- Lid of a toy boat's gearbox, pushed on last, over a gear train that it hides.
- Positions from the wheel axle at the seam plane: x along the boat, h up, y outward to starboard. Outer face at y 18.
- Two guide dowels, 2.4 mm, at x ±10, h −6.8, reach y 7.
- Two gear pins, 2.5 mm, at x ±10.05, h 4.47, end at y 7. The motor carrier's bosses round them end at y 4.
- Motor: back at y 13.1 with a boss 5 mm across and 1.2 mm long, at x 0, h 8.95.
- Output journal, 5.6 mm, on the axle, with a 7.2 mm collar that ends at y 15.65.
- End covers hook on at x ±19.9, h −4.8 and 21.4.
- At the seam, a deck at h 17 traps a neck's 6 × 3.6 mm key. Two 0.8 mm motor leads rise through the deck's rear edge, 16.4 mm aft of the axle and 1 mm each side of the seam. Eight outside holes for 3.25 mm pegs, whose barbs catch 3.7 mm in.
- Gear forces up to 2.5 N; splashes.
- Yearly need: 100,000.

A lid that goes on blind must find its guides first. The dowel bores open at the seam, so they engage with 7 mm still to go, while the gear pins enter only over the last 2.9 mm. The bores are 2.55 mm with a 0.4 mm lead-in, loose enough for fingers.

The plate is moulded in ABS, with a 1.4 mm wall parted at its inner face. Two posts rise to y 4.1, just short of the motor carrier's bosses, and seat the pins in 2.54 mm holes. Behind the seats the posts are cored, so they don't stay thick and sink.

A ring-shaped boss with a 5.04 mm bore centres the motor's tail and stops 0.1 mm from the can. The output turns in a plain 5.72 mm hole. Half the deck and floor grow from the wall, and four barbed tabs take the covers, so no screw is needed.

The part in CadQuery (millimetres):

```python
"""Starboard plate. This half is the gearbox's lid, and carries nothing loose."""

import math
import cadquery as cq

HOLE = 3.2
GRIP = 3.7
BARB_L = 1.1
SLIP = 0.04  # pilots and seats that go together by hand
BOSS = 5.2
LEAD_IN = 0.3
DRAFT = 0.6
LEAN = math.tan(math.radians(DRAFT))
WALL = 1.4
BODY_HALF = 18  # half its length and half its width
PLATE_BOTTOM, PLATE_TOP, DECK_TOP, DECK_T = -10.5, 26.5, 17, 1.35
PLATE_INSIDE = BODY_HALF - WALL
BOSS_END = 14.5
PLATE_HOLES = [(side * x, h) for side in (1, -1) for x, h in ((14.8, -6), (7, 7.2), (10.2, 22.6), (13, 18.8))]
PEG_REACH = BODY_HALF - GRIP - BARB_L  # gears and motor stay inside the tips of pegs in these holes
PLATE_POSTS = [(side * 10, -6.8) for side in (1, -1)]
STARBOARD_POST_D = 4.8
DOWEL_D = 2.4
DOWEL_PLAY = 0.15
SHELF_L = 2 * BODY_HALF - 1.2  # of deck and floor
ROOT_R, WEB_R = 0.6, 0.7  # inside corners: where deck, floor and posts grow from the wall, and where they meet each other
TAB_HEIGHTS, TAB_W, TAB_T, TAB_BARB, TAB_LUG = (-4.8, 21.4), 3.8, 1.2, 0.7, 1.7
TAB_DRAW = 0.3  # the barb's back leans, so a cover's arm drops in that much early and draws it home
LEAD_NOTCH = (3, 4.4)  # in the deck's rear edge, for the motor leads; the stern is at -x here
COVER_DEPTH = 3.2
COVER_T = 1.35
COVER_X = BODY_HALF + COVER_DEPTH
MODULE = 0.5
PINION_TEETH = 10
WHEEL_TEETH = 34
CENTRES = MODULE * (PINION_TEETH + WHEEL_TEETH) / 2
PIN_ANGLE = 24  # from the axle up to each gear pin
SHAFT_D = 2.5
GEAR_PIN_L = 24
GEAR_PIN_Y = 17
SOCKET_D = 5.6
SOCKET_PLAY = 0.12
TAIL_D = 5
MOTOR_BACK_Y = 0.1 - PEG_REACH
PIN_POST_R, PIN_POST_Y = 2.4, -4  # the mount's bosses meet the starboard plate's posts there
FOOT_KEY = (6, 3.6)  # trapped between the halves of the deck


def polar(r, angle, start=(0, 0)):
    return start[0] + r * math.cos(math.radians(angle)), start[1] + r * math.sin(math.radians(angle))


REAR_PIN, FRONT_PIN = polar(CENTRES, PIN_ANGLE), polar(CENTRES, 180 - PIN_ANGLE)
MOTOR = (0, REAR_PIN[1] + math.sqrt(CENTRES**2 - REAR_PIN[0] ** 2))


def turned(outline):
    """A round solid along z from its (radius, z) outline."""
    points = [(0, outline[0][1]), *outline, (0, outline[-1][1])]
    return cq.Workplane("XZ").polyline(points).close().revolve(360, (0, 0, 0), (0, 1, 0))


def pin_seat(depth):
    """A hole below z = 0 that a gear pin slips into, with its lead-in."""
    r = (SHAFT_D + SLIP) / 2
    return turned([(r, -depth), (r + depth * LEAN, -LEAD_IN), (r + LEAD_IN, 0)])


def inside(x=0, y=0):
    """A workplane on the inner face of the wall."""
    return cq.Workplane("XY", origin=(x, y, PLATE_INSIDE))


def plate_outline():
    r, notch_r = 0.6, 4.3
    notch = math.sqrt(notch_r**2 - 1)  # half the notch's width at the top edge
    return (
        inside()
        .moveTo(-BODY_HALF + r, PLATE_BOTTOM)
        .lineTo(BODY_HALF - r, PLATE_BOTTOM)
        .tangentArcPoint((r, r))
        .lineTo(BODY_HALF, PLATE_TOP - r)
        .tangentArcPoint((-r, r))
        .lineTo(9, PLATE_TOP)
        .lineTo(7, PLATE_TOP + 2)
        .lineTo(notch, PLATE_TOP + 2)
        .threePointArc((0, PLATE_TOP + 3 - notch_r), (-notch, PLATE_TOP + 2))
        .lineTo(-7, PLATE_TOP + 2)
        .lineTo(-9, PLATE_TOP)
        .lineTo(-BODY_HALF + r, PLATE_TOP)
        .tangentArcPoint((-r, -r))
        .lineTo(-BODY_HALF, PLATE_BOTTOM + r)
        .tangentArcPoint((r, -r))
        .close()
    )


def plate_deck():
    """The section of half the deck."""
    return inside().center(0, DECK_TOP - DECK_T / 2).rect(SHELF_L, DECK_T)


def plate_floor(post_d):
    """The section of half the floor, with the two posts across the body, each blended into it."""
    top, r = PLATE_BOTTOM + DECK_T, post_d / 2
    section = inside().moveTo(-SHELF_L / 2, top)
    for x, height in sorted(PLATE_POSTS):
        reach = math.sqrt((r + WEB_R) ** 2 - (height - top - WEB_R) ** 2)
        share = r / (r + WEB_R)
        dx, y = reach * share, height + (top + WEB_R - height) * share  # where web and post meet
        section = (
            section.lineTo(x - reach, top)
            .tangentArcPoint((x - dx, y), relative=False)
            .threePointArc((x, height + r), (x + dx, y))
            .tangentArcPoint((x + reach, top), relative=False)
        )
    return (
        section.lineTo(SHELF_L / 2, top)
        .lineTo(SHELF_L / 2, PLATE_BOTTOM)
        .lineTo(-SHELF_L / 2, PLATE_BOTTOM)
        .close()
    )


def inboard(section, end=0):
    """What grows from a side plate's wall as far as z = end, with its draft."""
    return section.extrude(end - PLATE_INSIDE, taper=DRAFT)


def plate_shell(standing):
    """What both side plates share, with the deck, floor and posts that stand on the wall. The origin is on the axle at the boat's middle, z points outboard."""
    plate = plate_outline().extrude(WALL)
    for solid in standing:
        plate = plate.union(solid)
    roots = cq.selectors.BoxSelector(
        (-SHELF_L / 2 + 0.1, PLATE_BOTTOM + 0.1, PLATE_INSIDE - 0.01),
        (SHELF_L / 2 - 0.1, DECK_TOP + 0.1, PLATE_INSIDE + 0.01),
    )
    plate = plate.edges(roots).fillet(ROOT_R)

    # flange along the top edge
    drop = BOSS_END - PLATE_INSIDE
    flange = (
        plate_outline()
        .extrude(drop)
        .cut(plate_outline().offset2D(-DECK_T, "intersection").extrude(drop))
        .intersect(inside(0, PLATE_TOP - 2.6 + 4).rect(2 * BODY_HALF, 8).extrude(drop))
    )
    plate = plate.union(flange)
    plate = plate.union(inside().pushPoints(PLATE_HOLES).circle(BOSS / 2).extrude(drop))
    # plain bearing of the output socket
    plate = plate.union(inside().circle(SOCKET_D / 2 + 1.2).extrude(-0.8))

    root, catch, end = BODY_HALF - 1.6, COVER_X - COVER_T + 0.05, COVER_X - 0.1
    low, barb = PLATE_INSIDE - TAB_T, BODY_HALF - COVER_T + TAB_BARB
    corners = [(root, low), (end, low), (end, PLATE_INSIDE), (catch + TAB_DRAW + 0.05, barb), (catch + TAB_DRAW, barb), (catch, PLATE_INSIDE), (root, PLATE_INSIDE)]
    for side in (1, -1):  # barbed tabs for the covers
        for height in TAB_HEIGHTS:
            tab = (
                cq.Workplane("XZ", origin=(0, height, 0))
                .polyline([(side * x, z) for x, z in corners])
                .close()
                .extrude(TAB_W / 2, both=True)
            )
            # a lug behind the cover's stiff rim keeps the halves together
            lug = (
                inside(side * (root + catch - 0.2) / 2, height + (TAB_W + TAB_LUG) / 2)
                .rect(catch - 0.2 - root, TAB_LUG)
                .extrude(-TAB_T)
            )
            plate = plate.union(tab).union(lug)
        # a key that a cover's boss strikes if it is upside down
        key = inside(side * (BODY_HALF + 0.3), DECK_TOP - DECK_T / 2).rect(2.6, DECK_T - 0.2).extrude(-2.6)
        plate = plate.union(key)

    socket_r, face = (SOCKET_D + SOCKET_PLAY) / 2, PLATE_INSIDE - 0.8
    plate = plate.cut(turned([(socket_r + 0.25, face), (socket_r, face + 0.25), (socket_r, face + 3)]))
    foot_key = cq.Workplane("XY", origin=(0, DECK_TOP, 0)).box(FOOT_KEY[0] + SLIP, 2 * DECK_T + 1, FOOT_KEY[1] + SLIP)
    return plate.cut(foot_key)


bore, tail = (DOWEL_D + DOWEL_PLAY) / 2, (TAIL_D + SLIP) / 2
seat, post, pin_end = 0.1 - MOTOR_BACK_Y, 0.1 - PIN_POST_Y, GEAR_PIN_L - GEAR_PIN_Y + 0.1
deck, floor = inboard(plate_deck()), inboard(plate_floor(STARBOARD_POST_D))
pin_posts = [inboard(inside(*pin).circle(PIN_POST_R), post) for pin in (REAR_PIN, FRONT_PIN)]
motor_boss = turned([(tail + 1, seat), (tail + 1.05, PLATE_INSIDE)]).translate((*MOTOR, 0))
plate = plate_shell([deck, floor, motor_boss, *pin_posts])

dowel_bore = turned([(bore + 0.4, 0), (bore, 0.4), (bore - (PLATE_INSIDE - 0.4) * LEAN, PLATE_INSIDE)])
for x, h in PLATE_POSTS:
    plate = plate.cut(dowel_bore.translate((x, h, 0)))

# the seat of the motor's rear boss
motor_seat = turned([(tail + 0.35, seat), (tail, seat + 0.35), (tail - 0.03, PLATE_INSIDE)])
plate = plate.cut(motor_seat.translate((*MOTOR, 0)))

for pin in (REAR_PIN, FRONT_PIN):  # cored posts for the gear pins
    plate = plate.cut(pin_seat(pin_end - post).rotate((0, 0, 0), (1, 0, 0), 180).translate((*pin, post)))
    plate = plate.cut(turned([(0.9, pin_end), (0.8, PLATE_INSIDE)]).translate((*pin, 0)))

# the peg holes
peg_hole = turned([(HOLE / 2, BOSS_END - BODY_HALF), (HOLE / 2, -LEAD_IN), (HOLE / 2 + LEAD_IN, 0)])
for x, h in PLATE_HOLES:
    plate = plate.cut(peg_hole.translate((x, h, BODY_HALF)))

lead_notch = cq.Workplane("XY", origin=(-BODY_HALF, DECK_TOP, 0)).box(2 * LEAD_NOTCH[0], 2 * DECK_T + 1, LEAD_NOTCH[1])
plate = plate.cut(lead_notch)

result = plate
```
